The load platform of a stair-climbing truck tilts through 72° on two short hinge pins, one a side. An actuator drives it at about 2° a second.

Measured inward from the outer face of the chassis plate:
- 0 to 15 mm: chassis plate, reamed to 20 mm. The pin must stay still in it.
- 15 to 16.5 mm: free room, partly filled by a shim.
- 16.5 to 33.5 mm: platform lug with a flanged bronze bush, 20 mm bore, which turns on the pin.

A rubber track runs 4 mm outside the plate, so nothing may stand out there. The pin goes in from the inner side. An M6 set screw enters the plate's edge at mid-thickness. Its dog point, 4 mm across, reaches to 8.5 mm from the pin's axis.

Load: 9 kN across each pin. Grit and damp; hardly ever greased. The platform must come off for repair. 600 a year.

One lug beside one plate puts the pin in single shear with bending, and the bronze needs a hard, smooth partner. So it is 42CrMo4, turned, hardened to 38 HRC and ground to 19.97 mm, which slides into the reamed plate and runs in the bush. Damp would rust this steel fast in the plate, so the pin is zinc plated, within that size. In the bush the soft zinc soon wears off, and the hard steel under it can rust while the truck stands; it needs grease at assembly and whenever the platform is off.

The shank is 35 mm long and ends flush with the plate's outer face, clear of the track. A head 30 mm across and 4 mm thick keeps the lug from walking off the inner end, with 1.5 mm of side room.

A round, flat-bottomed seat, 4.2 mm across and 1.5 mm deep, lies at the plate's mid-thickness; it is milled before the pin is hardened. The dog of the set screw drops in and holds the pin endways and against turning, yet one screw frees it. A dimple in the head's face lies in line with the seat, to find it.

A groove all round would be simpler to turn, but would leave only friction to keep the pin still in the plate. A dry bush drags the pin with 0.2 × 9 kN × 10 mm = 18 Nm, while the screw, pressed on a groove's floor with 4 kN, would hold about 5 Nm; the rest would hang on the plate's grip. In the seat, 0.2 mm of play lets the pin rock by 1.3°, and then the dog stops it. The dog takes the 18 Nm as 2 kN, or 160 MPa in shear. But it is 3 mm long, and the force meets it 2.4 mm from its root: 4.8 Nm, or 760 MPa in bending. A stainless screw would give way, so the chassis's designer is asked for a set screw of hardened steel, class 45H, which yields above 1100 MPa, with a zinc flake coating against the damp.

The pin is weakest across the seat. Taking the full 18.5 mm between the middles of lug and plate, 9 kN give 167 Nm and 227 MPa, less than a quarter of this steel's yield at that hardness.

The part in CadQuery (millimetres):

```python
"""Pivot pin. z = 0 lies under its head, and z runs outward: the chassis plate's outer face is at z = 35."""

import cadquery as cq

INNER_KNEE_T = 15
DOG_SEAT = (4.2, 8.5)  # the set screw's seat: its width, and its floor's distance from the pin's axis
HEAD_MARK = (3, 0.5, 12)  # a dimple in line with the seat: its width, depth and distance from the axis
BUSH_D = 20
BUSH_COLLAR = 2
BLOCK_T = 15
PIVOT_GAP = 1.5

JOURNAL_R = BUSH_D / 2 - 0.025
PIVOT_PIN_L, PIVOT_R = BLOCK_T + BUSH_COLLAR + INNER_KNEE_T + 2 * PIVOT_GAP, JOURNAL_R + 0.01
PIVOT_PIN_PROFILE = [(0, -4), (14.5, -4), (15, -3.5), (15, 0), (PIVOT_R, 0), (PIVOT_R, PIVOT_PIN_L - 0.8), (PIVOT_R - 0.8, PIVOT_PIN_L), (0, PIVOT_PIN_L)]

pin = cq.Workplane("XZ").polyline(PIVOT_PIN_PROFILE).close().revolve(360, (0, 0, 0), (0, 1, 0))

# The dog's seat, at the plate's mid-thickness, and the mark on the head
seat = (
    cq.Workplane("XZ", origin=(0, DOG_SEAT[1], PIVOT_PIN_L - INNER_KNEE_T / 2))
    .circle(DOG_SEAT[0] / 2)
    .extrude(-3)
)
mark = (
    cq.Workplane("XY", origin=(0, HEAD_MARK[2], HEAD_MARK[1] - 4))
    .circle(HEAD_MARK[0] / 2)
    .extrude(-1)
)

result = pin.cut(seat).cut(mark)
```
